Design the frame member of a horizontal belt axis, 300 a year. x runs from the rails' mid-length, y from the centreline, z from the underside.

Two rails, 15 mm wide and 1,960 long, sit at y = ±52, z = 34. Their M4 screws enter 12 × 6 steel bars with tops at z = 31. The near rail is the reference; the far one is adjusted.

End plates at x = −1,104 and 1,008 press inward with 3,360 N: M5 at (±42, 7) and (±41, 22), 4 mm dowels at (±41, 30.5). A 64 mm wide idler carrier slides on z = 14 with an 11.6 × 1.5 rib, and locks to 10 × 6 nuts at y = ±17.5. Two stops with 4.9 × 1.8 tongues, at (994.5, 52) and (−994.5, −52), stand at z = 34, each held by two M6 screws into the same bars as the rails, and bring 5.5 kN at z = 61.

Machine frames grip it by 6 mm slot nuts at y = ±31. The far side needs M3 switch nuts at z = 24, a 6 mm lead slot at z = 8 and an M4 earth thread.

Nearly every interface runs the full length, so I put them in an extruded section, 132 × 35 mm in 6063-T6. At 300 a year the die pays, and only seats and ends need milling.

A 72 mm channel with its floor at z = 14 takes the idler carrier, and a 12 × 2 groove guides its rib. The rail seats are milled 1 mm into the top. They are 16 mm wide: the near rail lies against its seat's inner edge, while the far one has 0.5 mm each side for setting.

Hollows beside the channel save metal. The far one is 7 mm wide against 14, because the lead slot needs that side. The M5 holes are extruded as 4.2 mm ports, tapped 17 deep from the ends. Each port opens through a 2 mm slit, so the die needs no thin closed core there.

Cross slots, 5 mm wide and 2 deep, take the stops' tongues. The section comes to about 5.3 kg a metre.

CAD program (CadQuery, mm):

```python
"""Base."""

import math
import cadquery as cq

TAP_DRILL = {3: 2.5, 4: 3.3, 5: 4.2, 6: 5, 8: 6.8}
RUN_OUT = 3  # drilled deeper than tapped
DRILL_POINT = 140
MOUTH = 0.3
DOWEL_SLIP = 4.02
DOWEL_DEPTH = 9
RAIL_Y = 52
RAIL_W = 15
BASE_X0, BASE_X1, BASE_W, BASE_H, BASE_EDGE_R, DIE_R = -1104, 1008, 132, 35, 1.5, 0.5
CHANNEL_W, FLOOR_Z = 72, 14
SEAT_Z, SEAT_W = 34, 16
SEAT_YS = (-RAIL_Y - (SEAT_W - RAIL_W) / 2, RAIL_Y)  # the near rail lies against its seat's inner edge; the far one has room to be set parallel
RAIL_SLOT, TIP_ROOM_Z = (6.4, 4, 12.6, 6.6), 22  # opening, lip, width and depth of the room behind it
SIDE_SLOT, SIDE_SLOT_Z = (3.4, 2, 5.8, 3), 24  # for ISO 4032 M3 nuts
FLOOR_SLOT, FLOOR_SLOT_Y = (5.5, 2.5, 10.5, 6.6), 17.5
FOOT_SLOT, FOOT_SLOT_Y = (6.4, 2.5, 12, 5.5), 31  # the hammer-head nuts of 6 mm profile slots, to 11.5 long, turn home in it
CABLE_SLOT, CABLE_Z = (6.4, 2, 11, 7), 8  # on the far side; takes the cover strips and clips of 6 mm profile slots
GROOVE_W, GROOVE_DEPTH = 12, 2  # guides the idler fork
HOLLOW_Y, HOLLOW_Z, HOLLOW_WS, HOLLOW_H = 46, 11, (14, 7), 15  # inner wall, middle, near and far width, height
PORT_PLACES, PORT_SLIT, PORT_SLIT_L, PORT_THREAD = [(42, 7), (41, 22)], 2, 6, 17
PORTS = [(s * y, z) for s in (-1, 1) for y, z in PORT_PLACES]
BASE_DOWELS = [(s * 41, 30.5) for s in (-1, 1)]
STRIP_Z = BASE_H - RAIL_SLOT[1]
STOP_FLAT_X = 980
TONGUE_X = 994.5
TONGUE_SLOT = (5, 2)
EARTH_X = 700
EARTH_Z = 17.3
EARTH_THREAD = 6.5
UP = (True, True, False)


def tan(degrees):
    return math.tan(math.radians(degrees))


def revolved(*profile):
    """A solid about z from (radius, z) corners."""
    return cq.Workplane("XZ").polyline(profile).close().revolve(360, (0, 0), (0, 1))


def blind_hole(d, depth, drill):
    """The room of a tapped or reamed blind hole, downward from z = 0, with the drill's run-out and point."""
    end = depth + RUN_OUT
    return revolved((0, 0), (d / 2 + MOUTH, 0), (d / 2, -MOUTH), (d / 2, -depth), (drill / 2, -depth), (drill / 2, -end),
                    (0, -end - drill / 2 / tan(DRILL_POINT / 2)))


def tapped(size, depth):
    return blind_hole(size, depth, TAP_DRILL[size])


def t_slot(opening, lip, width, depth):
    """Closed outline of a T-slot that goes down from the origin."""
    half = [(opening / 2, 0), (opening / 2, -lip), (width / 2, -lip), (width / 2, -lip - depth)]
    points = [(-y, z) for y, z in half] + half[::-1]
    return points + points[:1]


def base_section():
    """The extrusion, as (y, z)."""
    section = (
        cq.Sketch()
        .push([(0, BASE_H / 2)]).rect(BASE_W, BASE_H)
        .push([(0, FLOOR_Z + BASE_H / 2)]).rect(CHANNEL_W, BASE_H, mode="s")
        .push([(0, FLOOR_Z - GROOVE_DEPTH / 2)]).rect(GROOVE_W, GROOVE_DEPTH, mode="s")
        .push([cq.Location((BASE_W / 2, CABLE_Z, 0), (0, 0, 1), -90)]).polygon(t_slot(*CABLE_SLOT), mode="s")
    )
    for s, hollow in zip((-1, 1), HOLLOW_WS):
        for slot, y, z, angle in ((RAIL_SLOT, RAIL_Y, BASE_H, 0), (FLOOR_SLOT, FLOOR_SLOT_Y, FLOOR_Z, 0),
                                  (FOOT_SLOT, FOOT_SLOT_Y, 0, 180), (SIDE_SLOT, BASE_W / 2, SIDE_SLOT_Z, -90 * s)):
            section.push([cq.Location((s * y, z, 0), (0, 0, 1), angle)]).polygon(t_slot(*slot), mode="s")
        section.push([(s * RAIL_Y, (TIP_ROOM_Z + STRIP_Z) / 2)]).rect(RAIL_SLOT[0], STRIP_Z - TIP_ROOM_Z, mode="s")
        section.push([(s * (HOLLOW_Y + hollow / 2), HOLLOW_Z)]).rect(hollow, HOLLOW_H, mode="s")
    section.reset().vertices("not ((<X or >X) and (<Y or >Y))").fillet(DIE_R)
    section.reset().vertices("(<X or >X) and (<Y or >Y)").fillet(BASE_EDGE_R)
    section.reset().push(PORTS).circle(TAP_DRILL[5] / 2, mode="s")
    for s in (-1, 1):
        for (y, z), way in zip(PORT_PLACES, (s, -s)):  # the lower screw ports open to the hollow, the upper to the channel
            section.push([(s * y + way * PORT_SLIT_L / 2, z)]).rect(PORT_SLIT_L, PORT_SLIT, mode="s")
    return section.reset()


base = cq.Workplane("YZ", origin=(BASE_X0, 0, 0)).placeSketch(base_section()).extrude(BASE_X1 - BASE_X0)
base = base.cut(
    cq.Workplane("XY", origin=((BASE_X0 + BASE_X1) / 2, 0, SEAT_Z))
    .pushPoints([(0, y) for y in SEAT_YS])
    .box(BASE_X1 - BASE_X0, SEAT_W, BASE_H - SEAT_Z, centered=UP)
)
for x, length, floor in (((STOP_FLAT_X + BASE_X1) / 2, BASE_X1 - STOP_FLAT_X, SEAT_Z), (TONGUE_X, TONGUE_SLOT[0], SEAT_Z - TONGUE_SLOT[1])):
    base = base.cut(
        cq.Workplane("XY", origin=(0, 0, floor))
        .pushPoints([(s * x, s * RAIL_Y) for s in (-1, 1)])
        .box(length, BASE_W - CHANNEL_W, BASE_H - floor, centered=UP)
    )
for x, way in ((BASE_X0, -1), (BASE_X1, 1)):
    end = cq.Plane(origin=(x, 0, 0), xDir=(0, way, 0), normal=(way, 0, 0))
    base = (
        base.copyWorkplane(cq.Workplane(end))
        .pushPoints(PORTS).hole(5, PORT_THREAD)
        .pushPoints(BASE_DOWELS).cskHole(DOWEL_SLIP, DOWEL_SLIP + 2 * MOUTH, 90, DOWEL_DEPTH)
    )
base = base.cut(
    tapped(4, EARTH_THREAD)
    .rotate((0, 0, 0), (1, 0, 0), -90)
    .translate((EARTH_X, BASE_W / 2, EARTH_Z))
)

result = base
```
